This piece links the last joint of a robot arm to a force sensor. Measured from the joint's seam, the joint's output flange enters by 10 mm at 70 mm diameter and is held radially at 5 mm height, at eight even places: four M3 screws and four 4 mm dowels. Counted anticlockwise from the sensor's pin, as seen from the sensor, the dowels stand at 22.5, 112.5, 202.5 and 337.5 degrees, and the screws at the other four places. A rubber band 12 mm wide, stretched over the seam and up to 9.5 mm, covers all eight. Eight M4 screw heads, 4 mm high, stand on that flange on a 60.5 mm circle. The sensor, 64 mm in diameter, seats at 22 mm; it has a 20 mm pilot 3 mm high, eight M5 threads on a 34 mm circle and a 5 mm pin 26 mm off axis, midway between two of the threads. A tool flange surrounds it with a skirt of 94 mm bore that ends at 22.5 mm. That gap must be closed against rain without loading the sensor. Outside diameter is 103 mm, torque up to 107 N m; 60 a year.

It is a round adapter near the arm's tip, so it is turned from 6061 for low weight, then drilled.

The lower bore fits the output flange at 70 mm. The thick wall there takes sunk screw heads and reamed dowel holes. Four dowels share the torque: 107 / (4 x 0.035) = 764 N each, 61 MPa in shear. Above the flange a 68 mm recess, 7 mm high, clears the M4 heads.

A 5 mm floor carries the sensor, with a 20 mm bore for its pilot, eight screw holes and a reamed hole for its pin. The bore also lets a cable reach the sensor.

A face seal would push on the sensor, so the rain seal works radially. A collar 8 mm high and 93.4 mm in diameter stands inside the skirt, 0.3 mm clear. Its groove has a 90 mm floor and is 3.3 mm wide; a soft 2.5 mm O-ring is squeezed there to 2 mm and adds no steady axial preload.

The part in build123d (millimetres):

```python
"""Wrist cap."""

import math
from typing import NamedTuple
from build123d import *

CLEAR = {3: 3.4, 4: 4.5, 5: 5.5, 6: 6.6, 8: 9, 10: 11, 12: 13.5, 16: 17.5}
COUNTERBORE = {3: 6.5, 4: 8, 5: 10, 6: 11, 8: 15, 10: 20}
SUNK_HEAD, SUNK_BORE = {3: 6.72, 4: 8.96, 5: 11.2}, {3: 7, 4: 9.2, 5: 11.5}  # ISO 10642, and the drill that lets the head in deep
BEARINGS = {"6701": (12, 18, 4), "ET2418": (18, 24, 4), "6803": (17, 26, 5), "6805": (25, 37, 7), "6205": (25, 52, 15)}  # bore, outside, width
DRILL_POINT = 118
LEAD = 0.5  # lead-in chamfer of bores and spigots
RING_LAND = 0.5
WAVE_SPRING = 1.5
ENCODER_GAP = 1.4
HUB_REACH = 2.5
HUB_PLAY = 0.8
TUBE_WALL = 5
STANDOFF = 7
CAP_LENGTH = 22
CAP_FLOOR = 5
SENSOR_CIRCLE = 17
SENSOR_PILOT, SENSOR_PIN, SENSOR_PIN_CIRCLE = (10, 3), (5, 10), 26
SKIRT = (4.5, 15)  # wall and depth of the tool flange's skirt round the sensor
SKIRT_PLAY = 0.3
CAP_COLLAR = (3.7, 8)  # wall and height of the wrist cap's collar inside the skirt
O_RING_SQUEEZED = 2
O_RING_GROOVE = (3, 3.3)


class JointSize:
    """One size of joint module. Its z runs along the axis from the seam, the output on the plus side."""

    def __init__(self, **sizes):
        vars(self).update(sizes)
        self.land = self.radius - RING_LAND
        self.ring = round(SUNK_HEAD[self.radial] + 3)
        self.radial_seat = self.flange + round(1.2 * self.radial)
        self.register = round(self.fixed_circle - CLEAR[self.fixed_screw[0]] / 2 - 1.5)
        self.journal, self.seat, self.race = BEARINGS[self.ball][0] / 2, BEARINGS[self.ball][1] / 2, BEARINGS[self.ball][2]
        self.z_spline = -self.spline
        self.z_roller = self.z_spline - self.roller
        self.z_brim = self.z_roller - self.brim
        self.z_shoulder = self.z_brim - self.collar
        self.z_plate = self.z_brim - self.plate
        self.z_stack = self.z_plate - 1.5 - self.coil
        self.z_floor = self.z_stack - self.stack - self.coil - 2
        self.z_spring = self.z_floor - self.race - WAVE_SPRING
        self.z_back = self.z_spring - 1.5
        self.z_brake = self.z_back - self.brake_length
        self.z_hub = self.z_brake - HUB_REACH
        self.z_tail = self.z_hub + BEARINGS[self.steady][2] + self.rib + HUB_PLAY
        self.z_board = self.z_brake - STANDOFF
        self.z_magnet = self.z_board + ENCODER_GAP
        self.can = self.stator + 3.5
        self.tube_seat = self.land - TUBE_WALL + 0.5


SMALL = JointSize(tag="S", gear=20, radius=52, wall=4, bore=45, fixed_circle=41.5, fixed_screw=(3, 35), fixed_count=8, out_circle=30.25, out_screw=(4, 25),
                   flange=35, flange_height=10, web=7, radial=3, radial_length=10, radial_count=8, pin=(4, 24, 9), pinned=(0, 2, 4, 7), pitch=25, spline=9, roller=17, brim=3, collar=6, plate=3,
                   stator=34, rotor=25, drum=13, stack=13, coil=4, ball="6803", tight=0.015, fittings="small", hollow=6.5, tube=6, steady="6701", rib=0, hub=9, seal=4, brake=31, brake_length=13, disc_hub=6, brake_screw=(3, 12),
                   board=31, board_circle=26.5, tracks=((13, 9.4), (20.4, 16.4)), spigot=18, tube_leg=62, ledge=11, rated=52, peak=107, speed=210, harness=4, socket=24, terminal=(4.6, 1.15), peg=(27.2, 2.5, 1.7))


class Drilled(NamedTuple):
    """A hole from "at" along "way": d to its full depth, tapped "tap" to "thread", with a countersink or a counterbore (d, depth)."""

    at: tuple
    way: tuple
    d: float
    depth: float
    tap: float = 0
    thread: float = 0
    sink: float = 0
    pocket: tuple = ()
    blind: bool = False
    reamed: bool = False


DOWN = (0, 0, -1)


def clearance(at, way, size, depth, sunk=False, pocket=0):
    return Drilled(tuple(at), tuple(way), CLEAR[size], depth, sink=SUNK_HEAD[size] + 0.1 if sunk else 0, pocket=(COUNTERBORE[size], pocket) if pocket else ())


def polar(radius, angle, z=0):
    return radius * math.cos(math.radians(angle)), radius * math.sin(math.radians(angle)), z


def spread(count, start=0):
    return [start + k * 360 / count for k in range(count)]


def outline(points, plane=Plane.XY):
    """A face through the corners (u, v); a third number rounds that corner."""
    with BuildSketch() as sketch:
        Polygon(*[p[:2] for p in points], align=None)
        for u, v, radius in (p for p in points if len(p) == 3):
            fillet(sketch.vertices().sort_by_distance((u, v, 0))[0], radius)
    face = sketch.face()
    return plane * (face if face.normal_at().Z > 0 else -face)


def broken(points):
    """A turned profile (r, z); a third number chamfers that corner."""
    out = []
    for k, p in enumerate(points):
        if len(p) == 2:
            out.append(p)
            continue
        for q in (points[k - 1], points[(k + 1) % len(points)]):
            f = p[2] / math.dist(p[:2], q[:2])
            out.append((p[0] + (q[0] - p[0]) * f, p[1] + (q[1] - p[1]) * f))
    return out


def half_section(points):
    return outline(broken(points), Plane.XZ)


def hole_profile(h):
    r, mouth, lift = h.d / 2, (h.tap or h.d) / 2, 0.2
    start = [(h.pocket[0] / 2, -lift), (h.pocket[0] / 2, h.pocket[1]), (mouth, h.pocket[1])] if h.pocket else [(h.sink / 2 + lift, -lift), (mouth, h.sink / 2 - mouth)] if h.sink else [(mouth, -lift)]
    wall = [(mouth, h.thread), (r, h.thread), (r, h.depth)] if h.tap and h.blind else [(mouth, h.depth)]
    return [(0, -lift), *start, *wall, (0, h.depth + h.blind * r / math.tan(math.radians(DRILL_POINT / 2)))]


def drill(holes):
    """Takes the holes out of the piece in hand."""
    if holes:
        tools = [Solid.revolve(Face(Wire.make_polygon([polar(r, 40, z) for r, z in hole_profile(h)])), 360, Axis.Z) for h in holes]
        add([tool.moved(Location(Plane(h.at, z_dir=h.way))) for tool, h in zip(tools, holes)], mode=Mode.SUBTRACT)


def radial_places(j, radius, z):
    """The places under the rubber band, each with the way its screw or dowel points."""
    return [(polar(radius, a, z), polar(-1, a)) for a in spread(j.radial_count, 180 / j.radial_count)]


def seam_places(j, radius, z, pins, hand=1):
    """Those of the places round an output flange that take dowels, or else screws. hand: -1 on a piece whose z runs against the flange's."""
    return [((x, hand * y, z), (u, hand * v, 0)) for k, ((x, y, _), (u, v, _)) in enumerate(radial_places(j, radius, z)) if (k in j.pinned) == pins]


def lip_holes(j, z, hand):
    """Bores for the heads, and countersunk holes in their points. The dowels between them carry torque and tilting moment; their holes are reamed through lip and flange together."""
    wide, sink = SUNK_BORE[j.radial], SUNK_BORE[j.radial] - 2
    seat = j.radial_seat - (SUNK_HEAD[j.radial] + 0.1 - sink) / 2
    deep = j.land - seat - (wide - sink) / 2 / math.tan(math.radians(DRILL_POINT / 2))
    return [*(Drilled(p, way, wide, deep, blind=True) for p, way in seam_places(j, j.land, z, False, hand)),
            *(Drilled(p, way, CLEAR[j.radial], seat - j.flange + 0.3, sink=sink) for p, way in seam_places(j, seat, z, False, hand)),
            *(Drilled(p, way, j.pin[0], j.land - j.flange + 0.5, reamed=True) for p, way in seam_places(j, j.land, z, True, hand))]


def sensor_screws(z):
    return [polar(SENSOR_CIRCLE, a, z) for a in spread(8, 22.5)]


def sensor_pin(z):
    return SENSOR_PIN_CIRCLE, 0, z


SKIRT_BORE = SMALL.land - SKIRT[0]


def wrist_cap_profile():
    j, collar, top = SMALL, SKIRT_BORE - SKIRT_PLAY, CAP_LENGTH + CAP_COLLAR[1]
    return [(SENSOR_PILOT[0], CAP_LENGTH - CAP_FLOOR), (j.flange - 1, CAP_LENGTH - CAP_FLOOR), (j.flange - 1, j.flange_height), (j.flange, j.flange_height), (j.flange, 0, LEAD), (j.land, 0, 0.3), (j.land, CAP_LENGTH, 0.3),
            (collar, CAP_LENGTH), (collar, top, LEAD), (collar - CAP_COLLAR[0], top, 0.3), (collar - CAP_COLLAR[0], CAP_LENGTH), (SENSOR_PILOT[0], CAP_LENGTH, LEAD)]


def o_ring_groove():
    """The radius of its floor, and the heights of its walls."""
    return SKIRT_BORE - O_RING_SQUEEZED, CAP_LENGTH + O_RING_GROOVE[0], CAP_LENGTH + sum(O_RING_GROOVE)


def wrist_cap_holes():
    return [*(clearance(p, DOWN, 5, CAP_FLOOR) for p in sensor_screws(CAP_LENGTH)), *lip_holes(SMALL, SMALL.ring / 2, 1),
            Drilled(sensor_pin(CAP_LENGTH), DOWN, SENSOR_PIN[0], CAP_FLOOR, reamed=True)]


floor, low, high = o_ring_groove()
with BuildPart() as cap:
    revolve(half_section(wrist_cap_profile()), Axis.Z)
    revolve(half_section([(floor, low), (SKIRT_BORE, low), (SKIRT_BORE, high), (floor, high)]), Axis.Z, mode=Mode.SUBTRACT)
    drill(wrist_cap_holes())

result = cap.part
```
